A 160 mm square ram slides up and down between air pads. This part closes the front of its guide, and must come off so that the pads can be reached.

Datum: x from the ram's axis, z up from the crossbeam's top. The ram's front face is 30 behind this part.

- Two side plates, 20 thick, centred at x ±120 and reaching from z -620 to 100, end level with this part's rear face.
- Four pads on M12x1 studs at x ±42, z -580 and 20. The studs reach 69 from the ram's face and need lock nuts.
- An air distributor is screwed on behind at z -280, with M4 at (7, -250) and (-7, -310) or mirrored.
- Load on a pair of pads: 0.13 kN in normal running, 1.2 kN when the Z motor stalls at peak torque.
- A sheet cover stands 88 from the ram's face.
- One per machine, 12 a year.

Stiffness sets the thickness, because the pads float on only 0.01 mm. Taking a 200 mm wide strip across the side plates, 0.13 kN bends a 20 mm plate by about 0.0035 mm, and only while the machine accelerates. The stall load gives under 4 MPa, so strength is no issue.

It is a plain rectangle, 260 x 720 x 20, milled from 6061-T6. It covers the side plates' edges exactly. The studs end 19 mm in front of it, which leaves room for lock nuts under the cover.

Four M8 screws a side go in from the front, so the plate comes off without loosening the other plates. Two 10 mm dowels a side bring it back to the same place. Their holes are reamed through plate and sides together. The dowels have a draw thread, and are pulled out forward before the plate comes off, once heat has softened their retaining compound. With the air off, the plate is then eased forward until three hoses can be unplugged from the distributor behind it: its feed, and those to two pads on a side plate. The M4 holes are blind, 10 deep.

CAD program (build123d, mm):

```python
"""Guide front. y runs rearward from the crossbeam's middle line, so the plate lies from y -480 to -460, and the ram's axis at y -350."""

import math
from dataclasses import dataclass, replace
from build123d import *

UP = (0, 0, 1)
DOWN = (0, 0, -1)
RIGHT = (1, 0, 0)
FRONT = (0, -1, 0)
BACK = (0, 1, 0)
SIDES = (-1, 1)
CUT = Mode.SUBTRACT
HERE = Location()
CROSS_W = 350
DOWEL_BUSHES, BUSH_SUNK = {10: (15, 25), 25: (35, 45)}, 1  # diameter and length to DIN 179 for each dowel in granite
BOX_T = 25
BOX_GAP = 40
BOX_FOOT = -620
BOX_IN = CROSS_W / 2 + BOX_GAP
BOX_OUT = BOX_IN + BOX_T
RAM_W = 160
GUIDE_GAP = 30
GUIDE_T = 20
GUIDE_IN = RAM_W / 2 + GUIDE_GAP
RAM_Y = -BOX_OUT - GUIDE_IN
Z_TIERS = (-580, 20)
Z_PAD_X = 42
Z_MID = sum(Z_TIERS) / 2
FOOT_Z = 100
BOND_LINE = 0.2
PORT_Z = 12


def at(x, y, z, way=UP, across=None):
    """A place whose z axis points along way, and whose x axis points along across."""
    return Location(Plane((x, y, z), x_dir=across or (BACK if way[0] else RIGHT), z_dir=way))


def spot(place, x=0, y=0, z=0):
    return (place * Pos(x, y, z)).position


def heading(place, way=UP):
    return spot(place, *way) - spot(place)


def numbers(vector):
    return [round(v, 4) for v in vector]


def peg(d, z0, z1, places=(HERE,), mode=Mode.ADD):
    with Locations(*[p * Pos(0, 0, (z0 + z1) / 2) for p in places]):
        Cylinder(d / 2, abs(z1 - z0), mode=mode)


def bore(d, z0, z1, places=(HERE,)):
    peg(d, z0, z1, places, CUT)


def drilled(d, depth, places):
    """A blind hole that ends in the drill's point."""
    bore(d, 0.5, -depth, places)
    with Locations(*[p * Pos(0, 0, -depth - 0.15 * d) for p in places]):
        Cone(0, d / 2, 0.3 * d, mode=CUT)


def outline(corners, plane=Plane.XY):
    """A sketch through corners (u, v) or, if rounded, (u, v, radius)."""
    with BuildSketch(plane) as sketch:
        with BuildLine():
            Polyline(*[c[:2] for c in corners], close=True)
        make_face()
        for u, v, radius in (c for c in corners if len(c) == 3):
            fillet(sketch.vertices().sort_by_distance((u, v, 0))[0], radius)
    return sketch.sketch


def prism(corners, start, end, along="z", mode=Mode.ADD):
    """An outline extruded along an axis; its corners are (x, y), (y, z) or (x, z)."""
    plane, way = {"z": (Plane.XY.offset(start), UP), "x": (Plane.YZ.offset(start), RIGHT), "y": (Plane.XZ.offset(-start), BACK)}[along]
    extrude(outline(corners, plane), amount=end - start, dir=way, mode=mode)


def oblong(u0, u1, v0, v1, radius=None):
    return [(u, v, radius) if radius else (u, v) for u, v in ((u0, v0), (u1, v0), (u1, v1), (u0, v1))]


PITCH = {3: 0.5, 4: 0.7, 5: 0.8, 6: 1, 8: 1.25, 10: 1.5, 12: 1.75, 16: 2}
CLEARANCE = {3: 3.4, 4: 4.5, 5: 5.5, 6: 6.6, 8: 9, 10: 11, 12: 13.5, 16: 17.5}
HEAD = {3: 5.5, 4: 7, 5: 8.5, 6: 10, 8: 13, 10: 16, 12: 18, 16: 24}
WASHER = {3: (7, 3.2, 0.5), 8: (16, 8.4, 1.6), 16: (30, 17, 3)}


def thread(d, z0, z1, place=HERE, pitch=None, male=False):
    return {"male": male, "d": d, "pitch": pitch or PITCH[d], "from": numbers(spot(place, z=z0)), "to": numbers(spot(place, z=z1))}


@dataclass
class Screws:
    """A pattern of screws. Each place lies under a head; grip is the thickness that they clamp."""
    d: int
    length: int
    grip: float
    places: list
    kind: str = "Cap screw"
    washer: bool = False
    nut: bool = False

    def on(self, *frames):
        return replace(self, places=[f * p for f in frames for p in self.places])

    def holes(self, sunk=0, play=0):
        bore(CLEARANCE[self.d] + play, 0.5, -self.grip - 0.5, self.places)
        if sunk:
            bore((WASHER[self.d][0] if self.washer else HEAD[self.d]) + 2, 0, sunk, self.places)

    def slots(self, travel):
        for place in self.places:
            with BuildSketch(Plane(place)) as slot:
                SlotCenterToCenter(2 * travel, CLEARANCE[self.d])
            extrude(slot.sketch, amount=self.grip, dir=heading(place, DOWN), mode=CUT)

    def tapped(self, depth=None):
        bore(self.d, 0.5 - self.grip, -(self.grip + depth if depth else self.length + math.ceil(4 * PITCH[self.d])), self.places)

    def threads(self):
        return [thread(self.d, -self.grip, -self.length - 2 * PITCH[self.d], p) for p in self.places]


class Dowels(Screws):
    """Pins across a joint that lies grip below each place, set with retaining compound. Their holes are reamed H7,
    between two plates through both at once. In granite each has a bush, which floats in epoxy until the plate is aligned."""

    @property
    def depth(self):
        return self.length / 2 + 3

    def holes(self, play=0):
        drilled(self.d + play, self.grip + self.depth, self.places)

    def bush_holes(self):
        d, length = DOWEL_BUSHES[self.d]
        bore(d + 2 * BOND_LINE, 0, -self.grip - BUSH_SUNK - length, self.places)


@dataclass
class Stud:
    """A ball-ended adjusting stud; its origin is the ball's centre."""
    name: str
    d: int
    pitch: float
    ball: int
    length: int
    flats: int
    nut_af: int
    nut_h: int

    @property
    def neck(self):
        return self.ball / 2 + 2

    @property
    def waist(self):
        return self.ball - 1


@dataclass
class Pad:
    """A round air pad; its origin lies on the way, its port points along x, and seat is the height of the ball."""
    d: int
    t: int
    seat: int
    stud: Stud

    @property
    def ring(self):
        return round(0.28 * self.d)

    @property
    def socket(self):
        return self.stud.ball + 1

    @property
    def apex(self):
        """The point of the drill that opens the ball's seat."""
        return self.seat - self.socket / 2 / math.tan(math.radians(59))

    @property
    def port(self):
        return at(self.d / 2 - 1, 0, PORT_Z, RIGHT)


SMALL_STUD = Stud("Small stud", 12, 1, 10, 52, 8, 18, 6)
RAM_PAD = Pad(70, 22, 17, SMALL_STUD)
Z_FACE_PADS = {y: [at(x * Z_PAD_X, RAM_Y + y * RAM_W / 2, z, (0, y, 0), way) for x in SIDES for z, way in zip(Z_TIERS, (UP, DOWN))] for y in SIDES}
Z_MANIFOLDS = {y: at(0, RAM_Y + y * GUIDE_IN, Z_MID, (0, -y, 0), UP) for y in SIDES}
GUIDE_SCREW_ZS, GUIDE_DOWEL_ZS = (-530, -320, -150, 10), (-590, 55)
GUIDE_FRONT_SCREWS = {x: Screws(8, 40, GUIDE_T, [at(x * (GUIDE_IN + GUIDE_T / 2), RAM_Y - GUIDE_IN - GUIDE_T, z, FRONT) for z in GUIDE_SCREW_ZS]) for x in SIDES}
GUIDE_FRONT_DOWELS = {x: Dowels(10, 40, GUIDE_T, [at(x * (GUIDE_IN + GUIDE_T / 2), RAM_Y - GUIDE_IN - GUIDE_T, z, FRONT) for z in GUIDE_DOWEL_ZS]) for x in SIDES}
MANIFOLD_SCREWS = Screws(4, 25, 18, [at(s * 30, s * 7, 18) for s in SIDES])


def stud_holes(pad, places):
    bore(pad.stud.d, 0, 130, places)


with BuildPart() as plate:
    prism(oblong(-GUIDE_IN - GUIDE_T, GUIDE_IN + GUIDE_T, BOX_FOOT, FOOT_Z, 3), RAM_Y - GUIDE_IN - GUIDE_T, RAM_Y - GUIDE_IN, "y")
    stud_holes(RAM_PAD, Z_FACE_PADS[-1])
    for pattern in (*GUIDE_FRONT_SCREWS.values(), *GUIDE_FRONT_DOWELS.values()):
        pattern.holes()
    MANIFOLD_SCREWS.on(Z_MANIFOLDS[-1]).tapped()

result = plate.part
```
